- Carries the controls of a benchtop oven, left of its door. 1,000 a year.
- Datum: x from the cabinet's left side, z from its underside. The cabinet is 480 high.
- Mounting: six M4 screws come from inside through 5.5 mm holes in the front frame, at x 9 and 141, z 40, 280 and 440. Behind lies an opening from x 18 to 132.
- Gauge at x 83, z 418: hole 62, three M3 threads on a 74 circle, one at the top.
- Valve neck of 16 at x 48, z 353.5.
- Round switch at x 118, z 353.5: hole 20.
- Controller at x 83, z 213: 92 square.
- Power switch at x 83, z 111: 30.2 x 22.2.
- Both switches snap into 1 mm sheet.
- The door's edge swings as near as x 162, and its face stands 62 out.
- The six mounting screws must not show.
- Welded in after folding: a 1 mm cap at each end, which keeps fingers off the mains terminals, and an M4 stud for the earth wire, behind the front at x 83, z 50.

The snap-in switches settle the sheet at 1 mm, and a laser cuts all the openings before folding, so the spacing of those in the front doesn't depend on the bends. The two rows of mounting holes do lie four bends apart; the frame's 5.5 mm holes let each M4 screw shift by 0.75 to suit. I use DC01, powder coated.

The piece is an open box section, 150 wide, 46 deep and 476 high, which leaves 2 mm at top and bottom of the cabinet. The right side stays 12 clear of the swinging door. The left front edge has an outside radius of 18, so the flat runs from x 18 to 148, and its middle is the x 83 on which gauge, controller and power switch sit. Beside the 92 mm cut-out, 19 mm of flat remain on each side.

Returns of 16 fold inward at the back and stop short of the frame's opening. They hold clinch nuts in 5.4 mm holes, so the six screws go in from behind and none shows. Three smaller clinch nuts take the gauge.

The model, in build123d:

```python
"""Fascia."""

import math
from build123d import *

SKIN = 1
BEND_R = 1
CLINCH = {3: (4.2, 6.3, 1.5), 4: (5.4, 7.9, 2), 6: (8.7, 11, 4)}  # hole, body, high
HEIGHT = 480
COLUMN_W, FASCIA_D, FASCIA_R, FASCIA_INSET = 150, 46, 18, 2
COLUMN_X = 83  # middle of the fascia's flat
FASCIA_RETURN = 16
FASCIA_SCREWS = [(x, HEIGHT / 2 + z) for x in (9, COLUMN_W - 9) for z in (-200, 40, 200)]
GAUGE_AT, VALVE_AT, LAMP_SWITCH_AT = (COLUMN_X, 418), (COLUMN_X - 35, 353.5), (COLUMN_X + 35, 353.5)
CONTROLLER_AT, POWER_AT = (COLUMN_X, 213), (COLUMN_X, 111)
GAUGE_PCD = 74
GAUGE_HOLE = 62
GAUGE_SCREWS = [(GAUGE_PCD / 2 * math.cos(math.radians(a)), GAUGE_PCD / 2 * math.sin(math.radians(a))) for a in (90, 210, 330)]
POWER_CUT = (30.2, 22.2)
ROUND_HOLE = 20
VALVE_RING_BORE = 16.5
BEZEL_CUT = 92
X, Y, Z = (1, 0, 0), (0, 1, 0), (0, 0, 1)
CUT, MIDDLE = Mode.SUBTRACT, [(0, 0)]


def prism(sketch, axis, start, end, mode=Mode.ADD):
    plane = {X: Plane.YZ.offset(start), Y: Plane.XZ.offset(-start), Z: Plane.XY.offset(start)}[axis]
    extrude(plane * sketch, amount=end - start, dir=axis, mode=mode)


def rounds(axis, start, end, d, places=MIDDLE, mode=Mode.ADD):
    with BuildSketch() as sketch:
        with Locations(*places):
            Circle(d / 2)
    prism(sketch.sketch, axis, start, end, mode)


def holes(axis, start, end, d, places=MIDDLE):
    rounds(axis, start, end, d, places, CUT)


def pads(axis, start, end, w, h, r=0, places=MIDDLE, mode=Mode.ADD):
    with BuildSketch() as sketch:
        with Locations(*places):
            RectangleRounded(w, h, r) if r else Rectangle(w, h)
    prism(sketch.sketch, axis, start, end, mode)


def windows(axis, start, end, w, h, r=0, places=MIDDLE):
    pads(axis, start, end, w, h, r, places, CUT)


def fold(axis, start, end, t, *corners, r=BEND_R):
    """Bent sheet. The corners lie on one face, with the metal on their left; a third value is that bend's own inner radius."""
    face = [Vector(c[:2]) for c in corners]
    ways = [(b - a).normalized() for a, b in zip(face, face[1:])]
    lefts = [Vector(-w.Y, w.X) for w in ways]
    other = [p + (a + b) * (t / (1 + a.dot(b))) for p, a, b in zip(face, lefts[:1] + lefts, lefts + lefts[-1:])]
    with BuildSketch() as section:
        Polygon(*face, *other[::-1], align=None)
        for k in range(1, len(face) - 1):
            radius = corners[k][2] if len(corners[k]) > 2 else r
            inner, outer = (other[k], face[k]) if ways[k - 1].cross(ways[k]).Z > 0 else (face[k], other[k])
            fillet(section.vertices().sort_by_distance(inner)[0], radius)
            fillet(section.vertices().sort_by_distance(outer)[0], radius + t)
    prism(section.sketch, axis, start, end)


def shifted(places, by):
    return [(u + by[0], v + by[1]) for u, v in places]


skin = (Y, -FASCIA_D, SKIN - FASCIA_D)
with BuildPart() as fascia:
    fold(Z, FASCIA_INSET, HEIGHT - FASCIA_INSET, SKIN, (FASCIA_RETURN, 0), (0, 0), (0, -FASCIA_D, FASCIA_R - SKIN),
         (COLUMN_W, -FASCIA_D), (COLUMN_W, 0), (COLUMN_W - FASCIA_RETURN, 0))
    holes(*skin, GAUGE_HOLE, [GAUGE_AT])
    holes(*skin, CLINCH[3][0], shifted(GAUGE_SCREWS, GAUGE_AT))
    holes(*skin, VALVE_RING_BORE, [VALVE_AT])
    holes(*skin, ROUND_HOLE, [LAMP_SWITCH_AT])
    windows(*skin, BEZEL_CUT, BEZEL_CUT, places=[CONTROLLER_AT])
    windows(*skin, *POWER_CUT, places=[POWER_AT])
    holes(Y, -SKIN, 0, CLINCH[4][0], FASCIA_SCREWS)

result = fascia.part
```
